Each road wheel of a rubber-track carrier is a pair of discs on a turning axle, one on either side of the track's guide horns. Design the disc; 720 are needed a year.

Distances count outward from the track's middle plane.
- The horns reach out to 24 mm and the track to 75 mm.
- The axle is 19.94 mm in diameter.
- The disc is clamped between a sleeve ending at 46 mm and an M16 flange nut seating at 56 mm, tightened to 80 N·m.
- The fixed bearing hub is 57 mm in diameter and ends at 44 mm, with a shaft seal in its mouth.
- The frame holds the axle 62.5 mm above the track's inner face.

One disc may carry 2.4 kN when the carrier crosses a stone. The outer bearing's middle is at 28 mm, and the nearer the load runs to it the better. Expect grit, mud and wet rubber.

The load should run close to the bearing, yet the clamping faces lie outside the hub. So I hollow the disc's back and let the hub reach 16 mm into it. The 125 mm tread then spans 28 to 59 mm, which clears the horns by 4 mm and puts its middle 15.5 mm outside the bearing's.

The rim is 7 mm thick and the web 8 mm, or 5 mm in a narrow ring beside the boss. Round the hub's end the back is stepped: the web overlaps the hub by 1 mm with a 1.5 mm gap round it, which makes mud turn a corner before it meets the seal. A raised 50 mm boss gives the nut its seat and makes the clamped part 10 mm thick.

I turn it from 6061-T6, with tread, hollow back and bore in one chucking so that they run true. The dish round the boss is turned from the other side. Hard anodising, 40 µm, resists the grit.

The part in build123d (millimetres):

```python
"""Wheel disc. The hub reaches into its hollow back, so that the bearing lies close under the tread; the step round the hub's end keeps mud off the seal.
Z points outward along the axle from the disc's inner edge, which lies 28 mm outside the track's middle plane."""

from build123d import *

WHEEL_D = 125
HUB_D = 57
WHEEL_BEARING = (20, 47, 14)  # 6204-2RS
WHEEL_COLLAR = 21
SLEEVE_L = 11
DISC_AT, DISC_W, DISC_RIM, DISC_DISH, DISC_BOSS_D, DISC_BOSS_H = 28, 31, 7, 8, 50, 5
DISC_WEB, DISC_SEAT = 8, WHEEL_COLLAR + WHEEL_BEARING[2] + SLEEVE_L - DISC_AT
NUT_SEAT = DISC_AT + DISC_W - DISC_DISH + DISC_BOSS_H


def half_section(*points):
    """Half the section of a round piece about Z, from corners (radius, z) or (radius, z, chamfer)."""
    with BuildSketch(Plane.XZ) as section:
        Polygon(*[p[:2] for p in points], align=None)
        for r, z, size in (p for p in points if len(p) == 3):
            chamfer(section.vertices().sort_by_distance((r, z, 0))[0], size)
    return section.sketch


bore, rim, boss, step = WHEEL_BEARING[0] / 2, WHEEL_D / 2, DISC_BOSS_D / 2, HUB_D / 2 + 1.5
dish, seat = DISC_W - DISC_DISH, NUT_SEAT - DISC_AT
with BuildPart() as disc:
    revolve(half_section((bore, DISC_SEAT, 0.5), (step, DISC_SEAT), (step, dish - DISC_WEB), (rim - DISC_RIM, dish - DISC_WEB, 2), (rim - DISC_RIM, 0, 1), (rim, 0, 2),
                         (rim, DISC_W, 2), (rim - DISC_RIM, DISC_W, 1), (rim - DISC_RIM, dish), (boss, dish), (boss, seat, 1), (bore, seat, 0.5)), Axis.Z)

result = disc.part
```
